- Job: second step of a servo's gear train, wheel low, pinion high.
- Datum: the wheel's lower face, z 0, on its own axis.
- A fixed post fills the axis, 7 mm across up to z 5.3 and 3.7 mm from there to z 7.0. From its top a 1.5 mm steel pin rises. The gear rests on the post, and a fixed stop faces it at z 12.6.
- Driven, 9 mm away, by 10 teeth of module 0.3, 20 degrees, shift +0.4, z −0.4 to 2.8.
- Drives, 9 mm away, 31 teeth of module 0.45, 25 degrees, shift −0.2, z 8.6 to 12.2. Only the pinion may rise into this wheel's level.
- Ratio of the lower mesh 5:1.
- Between z 2.8 and 8.6 a neighbour turns 5.28 mm from the axis.
- Stall torque 0.1 N m; 440 rpm free.
- Greased, damp surroundings; 20,000 a year.

The post takes up the middle, so the gear becomes a hat. A 50-tooth wheel forms the brim, 2.4 mm thick. A crown 9.6 mm across clears the neighbour by 0.48, and its hollow of 7.8 clears the post by 0.4. The roof, 1.2 mm thick, rests on the post.

A 9-tooth pinion stands on the roof from z 8.2 to 12.4 and leaves 0.2 mm of end play. The bore runs through roof and pinion, 5.4 mm long, and is reamed to 1.55.

At stall the pinion carries 0.1 N m / 2.025 mm = 49 N. I estimate about 90 MPa at its root, to be tested. Acetal would yield at 65, so the material is PBT-GF30, which breaks at about 130 and keeps its strength in damp.

It is injection moulded through a gate inside the bore. Drilling and reaming remove the gate, and the thrust faces stay as moulded. Crown and hollow have 1 degree of draft.

The part in FreeCAD (millimetres):

```python
"""Second gear."""

import math
import FreeCAD as App
import Part
from FreeCAD import Vector

RIB_DRAFT = 1
INSIDE_R = 0.3  # where walls meet floors
LEAD_IN = 0.3  # chamfer at seats and bores
SECOND_MESH = (0.3, 10, 50, 0.4, 20, 0.06)
THIRD_MESH = (0.45, 9, 31, 0.2, 25, 0.08)
DECK_Z = 25.1
END_PLAY = 0.2  # of each gear along its axis
GEAR_GAP = 2 * END_PLAY  # between wheels that pass over each other
THRUST_H = 0.2  # running collar of the third gear, and as much extra length on the second's pinion
FIRST_WHEEL_H, SECOND_WHEEL_H, OUTPUT_WHEEL_H, THIRD_WHEEL_H = 1.2, 2.4, 5.4, 3.6
FIRST_Z = DECK_Z + 0.3
SECOND_Z = FIRST_Z + FIRST_WHEEL_H + GEAR_GAP
THIRD_Z = SECOND_Z + SECOND_WHEEL_H + GEAR_GAP
THIRD_PINION_H = OUTPUT_WHEEL_H + GEAR_GAP
THIRD_H = THIRD_PINION_H + THIRD_WHEEL_H
SECOND_H = THIRD_Z + THIRD_H + THRUST_H - SECOND_Z
HAT_D, HAT_H, HAT_WALL, HAT_ROOF = 9.6, THIRD_Z + OUTPUT_WHEEL_H - SECOND_Z, 0.9, 1.2
PIN_BORE = 1.55


def drafted(radius, height, z=0):
    """A round boss standing at z, narrowing upwards by the mould's draft."""
    return Part.makeCone(radius, radius - height * math.tan(math.radians(RIB_DRAFT)), height, Vector(0, 0, z))


def toothed(z, module, teeth, shift, pressure_angle, thinning=0.0, turn=0.0):
    """Involute spur teeth, 2.25 modules deep, with fully rounded roots and the middle of one tooth at the angle turn."""
    alpha, pitch_r, step = math.radians(pressure_angle), module * teeth / 2, 2 * math.pi / teeth
    base_r, tip_r, root_r = pitch_r * math.cos(alpha), pitch_r + module * (1 + shift), pitch_r - module * (1.25 - shift)

    def roll(r):
        return math.acos(min(base_r / r, 1))

    def half_angle(r):
        pitch_half = (math.pi / 2 + 2 * shift * math.tan(alpha) - thinning / module) / teeth
        return pitch_half + math.tan(alpha) - alpha - math.tan(roll(r)) + roll(r)

    def bottom(r):
        """How far down an arc reaches that touches both flanks of a gap at r."""
        gap = step / 2 - half_angle(r)
        return r * (math.cos(roll(r)) - math.sin(gap)) / math.cos(gap + roll(r))

    def at(r, angle):
        return Vector(r * math.cos(angle), r * math.sin(angle), z)

    def flank(side):
        curve = Part.BSplineCurve()
        curve.interpolate([at(r, side * half_angle(r)) for r in radii])
        return curve.toShape()

    foot_r = min((root_r + module * k / 200 for k in range(1, 150)), key=lambda r: abs(bottom(r) - root_r))
    radii, foot = [foot_r + (tip_r - foot_r) * f for f in (0, 0.1, 0.2, 0.4, 0.7, 1)], half_angle(foot_r)
    tip = Part.Arc(*[at(tip_r, side * half_angle(tip_r)) for side in (-1, 0, 1)]).toShape()
    root = Part.Arc(at(foot_r, foot), at(root_r, step / 2), at(foot_r, step - foot)).toShape()
    tooth = [flank(-1), tip, flank(1), root]
    edges = [edge.rotated(Vector(0, 0, 0), Vector(0, 0, 1), turn + k * 360 / teeth) for k in range(teeth) for edge in tooth]
    return Part.Face(Part.Wire(edges))


def pinion(z, mesh):
    return toothed(z, mesh[0], mesh[1], mesh[3], mesh[4])


def wheel(z, mesh):
    """A wheel of an even count is turned half a pitch, so that a gap faces its pinion's tooth."""
    return toothed(z, mesh[0], mesh[2], -mesh[3], mesh[4], mesh[5], 0 if mesh[2] % 2 else 180 / mesh[2])


def rings(part, z, radius):
    """The whole circles of that radius at that height."""
    circles = [e for e in part.Edges if isinstance(e.Curve, Part.Circle) and e.isClosed()]
    return [e for e in circles if abs(e.Curve.Center.z - z) < 0.01 and abs(e.Curve.Radius - radius) < 0.01]


gear = wheel(0, SECOND_MESH).extrude(Vector(0, 0, SECOND_WHEEL_H))
gear = gear.fuse(drafted(HAT_D / 2, HAT_H - SECOND_WHEEL_H, SECOND_WHEEL_H))
gear = gear.fuse(pinion(HAT_H, THIRD_MESH).extrude(Vector(0, 0, SECOND_H - HAT_H)))

hollow = drafted(HAT_D / 2 - HAT_WALL, HAT_H - HAT_ROOF)
hollow = hollow.makeFillet(INSIDE_R, [e for e in hollow.Edges if e.BoundBox.ZMin > HAT_H - HAT_ROOF - 0.01])
gear = gear.cut(hollow)

gear = gear.cut(Part.makeCylinder(PIN_BORE / 2, SECOND_H + 2, Vector(0, 0, -1)))
gear = gear.makeChamfer(LEAD_IN, rings(gear, HAT_H - HAT_ROOF, PIN_BORE / 2))

result = gear
Part.show(result)
```
